The wearer of a prosthetic hand turns it to a new angle with the other hand, and this catch locks it there.
- Datum: turn axis x, 0 at the forearm plate's face, forward positive; radius outward; mm.
- Plate: holes every 30° at radius 17.5, 4 wide at the mouth, 3.4 deep, tapering 5° a side.
- Guide in the wrist: 6.2 wide, 5.4 high, centred on radius 17.5, ending at x 12.2, with a 4 wide slot outward.
- Finger recess over it: 8 wide, from radius 22, ending at x 17.7; the surface round it lies at radius 25.
- Spring: 3.8 dia, pushes back with about 2 N at x 9, radius 17.5.
- Pulled forward 3.2, it must free the wrist.
- Torque to hold: 20 N at 30 mm, so 34 N across the catch, without rattle.
- 50 pieces a year.

A straight pin would need play and would rattle. The pin is a cone with the holes' own 5° taper, 2.6 mm long, so the spring wedges it in before it reaches the bottom. The load pushes it back with only 34 x tan 5° = 3 N, which friction on the flank and the spring resist. The 3.2 mm of travel lifts it 0.6 mm clear.

At the 4 mm root, 34 N at about 1.9 mm gives 65 N mm / 6.3 mm³ = 10 MPa. PA12, powder-printed, bears that in any direction, whereas a pin built up in filament layers could split off.

The body is 6.5 x 5 mm: 0.3 mm wider than the guide, and with 0.2 mm a side in its height. With a 6 mm body the catch would still rattle: the cone takes up the play in the plate, but the 0.2 mm across the guide would let the locked wrist turn 0.2 / 17.5 = 0.011 rad, or 0.7°, which is 0.3 mm at 30 mm. So the sides of each print are rubbed down until it just slides in its own guide under the spring, without shake. The body ends at x 9, so the guide's end also stops the pull. A 3.5 mm web passes the slot to a finger tab, 7 mm wide with rounded rims, which stands 2 mm above the surface round it.

The part in build123d (millimetres):

```python
"""Turn slider."""

import math
from build123d import *

KEEP = Mode.INTERSECT
HERE = Location()


def aim(point, way):
    """The place of a screw, pin or spring whose own z points that way."""
    return Plane(origin=point, z_dir=way).location


WRIST_R = 24
CROWN_TAPER = 5
LOCK_R = 17.5
LOCK_D = 4
LOCK_FRONT = 9


def figure(points):
    """A closed outline of corners (x, y) or (x, y, radius); a list between two corners is a curve through its points."""
    with BuildSketch() as sketch:
        with BuildLine():
            last, through = points[0][:2], []
            for point in [*points[1:], points[0]]:
                if isinstance(point, list):
                    through = point
                    continue
                Spline(last, *through, point[:2]) if through else Line(last, point[:2])
                last, through = point[:2], []
        make_face()
        for x, y, radius in (p for p in points if isinstance(p, tuple) and len(p) == 3):
            fillet(sketch.vertices().sort_by_distance((x, y, 0))[0], radius)
    return sketch.sketch


def box(x0, x1, y0, y1, radius=0):
    corner = (radius,) if radius else ()
    return figure([(x0, y0, *corner), (x1, y0, *corner), (x1, y1, *corner), (x0, y1, *corner)])


def disc(radius, centre=(0, 0)):
    with BuildSketch() as sketch:
        with Locations(centre):
            Circle(radius)
    return sketch.sketch


def strip(width, *points):
    """A round-ended bar along the points."""
    with BuildSketch() as sketch:
        for a, b in zip(points, points[1:]):
            with Locations(((a[0] + b[0]) / 2, (a[1] + b[1]) / 2)):
                SlotCenterToCenter(math.dist(a, b), width, rotation=math.degrees(math.atan2(b[1] - a[1], b[0] - a[0])))
    return sketch.sketch


def prism(sketch, plane, length, mode, edge):
    """Extrudes a sketch from a plane, with the rims of both ends rounded by edge."""
    solid = extrude(plane * sketch, amount=length, dir=plane.z_dir, mode=Mode.PRIVATE)
    if edge:
        rims = [e for face in solid.faces().filter_by(plane) for e in face.edges()]
        solid = solid.solid().fillet(edge, rims)
    return add(solid, mode=mode)


def plan(sketch, z0, z1, mode=Mode.ADD, at=HERE, edge=0):
    """A top view (x, y), extruded from z0 to z1."""
    return prism(sketch, Plane(at * Plane.XY.offset(z0).location), z1 - z0, mode, edge)


def cross(sketch, x0, x1, mode=Mode.ADD, at=HERE, edge=0):
    """An end view (y, z), extruded from x0 to x1."""
    return prism(sketch, Plane(at * Plane.YZ.offset(x0).location), x1 - x0, mode, edge)


def turned(profile, mode=Mode.ADD, at=HERE):
    """A profile (radius, z), revolved about z, at one place or at a list of them."""
    solid = revolve(Plane.XZ * figure(profile), Axis.Z, mode=Mode.PRIVATE)
    add([place * solid for place in (at if isinstance(at, list) else [at])], mode=mode)


def lock_cone(depth):
    """The profile of the turn lock's pin, which its spring wedges into a hole of the same taper."""
    return [(0, -depth), (LOCK_D / 2 - depth * math.tan(math.radians(CROWN_TAPER)), -depth), (LOCK_D / 2, 0), (0, 0)]


with BuildPart() as part:
    plan(strip(7, (-6, 0), (10.5, 0)), 17, WRIST_R + 3, edge=2.8)
    plan(box(0.6, 20, -5, 5), 22.2, 30, KEEP)
    cross(box(-3.25, 3.25, LOCK_R - 2.5, LOCK_R + 2.5) + box(-1.75, 1.75, LOCK_R, 23), 0.6, LOCK_FRONT)  # the body's sides are rubbed down to fit the 6.2 guide
    cross(disc(LOCK_D / 2, (0, LOCK_R)), 0, 1)
    turned(lock_cone(2.6), at=aim((0, 0, LOCK_R), (1, 0, 0)))

result = part.part
```
